The rear bearings of a 24,000 rpm milling spindle must follow the shaft as it warms and grows. This part holds them and slides in the fixed rear support. Distances run rearward from the front face of the first bearing.
- Two sealed bearings 35 x 62 x 14, in tandem; their outer rings are to be pushed rearward.
- Support: 72 mm bore from -4 to 19, then a 94 mm recess to 33.
- Six coil springs, 7 mm across, at 60 degree pitch on an 83 mm circle. They end at 23 and push rearward with an estimated 260 N.
- A fixed 4 mm pin on the same circle, midway between two springs, ends at 30 and must stop rotation.
- Travel from shaft growth: 0.09 mm. Play in the bore: 0.02 mm at most.
- Radial load: 1.5 x 94 / 210 = 0.7 kN at most.
- Shaft ahead of the bearings: 42 mm.
- 300 a year.

The carrier has to slide by hundredths of a millimetre while it holds two bearings true. I turn it from 16MnCr5, case-harden it and grind it, since wear on the sliding surface would open the fit.

The outside is 71.985 mm, which leaves 0.015 mm of play in the 72 mm bore over 23 mm of guided length. The bearing seat is 62 mm, with a wall of 5 mm round it. At the front a lip with a 56 mm bore catches the outer ring by 3 mm and pushes it rearward. An undercut in the corner lets the ring sit flat on the lip.

The springs reach out to 90 mm across, so they press on a 92 mm flange, 6 mm thick. It stands 4 mm clear of the recess floor and 1 mm clear of its wall, so only the bore guides the carrier. The pin hole is 4.3 mm, so the pin can't pull the carrier off centre.

CAD program (OpenSCAD, mm):

```openscad
// Rear carrier. z runs rearward from its front face, which lies 5 mm ahead of the first bearing's.

$fn = 192;

EDGE = 0.4;  // chamfer on turned edges
UNDERCUT = [0.6, 2];  // at a ground bearing shoulder: on the diameter, wide
REAR_BEARING = [35, 62, 14, 7.9, 16];
CARRIER_D = 72;
CARRIER_PLAY = 0.015;
CARRIER_L = 34;
CARRIER_LIP = 5;
CARRIER_RIM = 92;
CARRIER_T = 6;
PRELOAD_CIRCLE = 83;
PIN_ANGLE = 30;
PIN_HOLE_D = 4.3;
eps = 0.01;

// Turned piece, with the bearing seat open at the top
module turned() {
    body = (CARRIER_D - CARRIER_PLAY) / 2;
    rim = CARRIER_RIM / 2;
    seat = REAR_BEARING[1] / 2;
    lip = seat - 3;
    recess = seat + UNDERCUT[0] / 2;
    flange = CARRIER_L - CARRIER_T;

    rotate_extrude()
        polygon([
            // outside
            [body - EDGE, 0], [body, EDGE],
            [body, flange],
            [rim - EDGE, flange], [rim, flange + EDGE],
            [rim, CARRIER_L - EDGE], [rim - EDGE, CARRIER_L],
            // bearing seat and its undercut
            [seat + EDGE, CARRIER_L], [seat, CARRIER_L - EDGE],
            [seat, CARRIER_LIP + UNDERCUT[1]],
            [recess, CARRIER_LIP + UNDERCUT[1]],
            [recess, CARRIER_LIP],
            // lip
            [lip + EDGE, CARRIER_LIP], [lip, CARRIER_LIP - EDGE],
            [lip, EDGE], [lip + EDGE, 0]
        ]);
}

module pin_hole() {
    rotate([0, 0, PIN_ANGLE])
        translate([PRELOAD_CIRCLE / 2, 0, CARRIER_L - CARRIER_T - 1])
            cylinder(d = PIN_HOLE_D, h = CARRIER_T + 1 + eps);
}

difference() {
    turned();
    pin_hole();
}
```
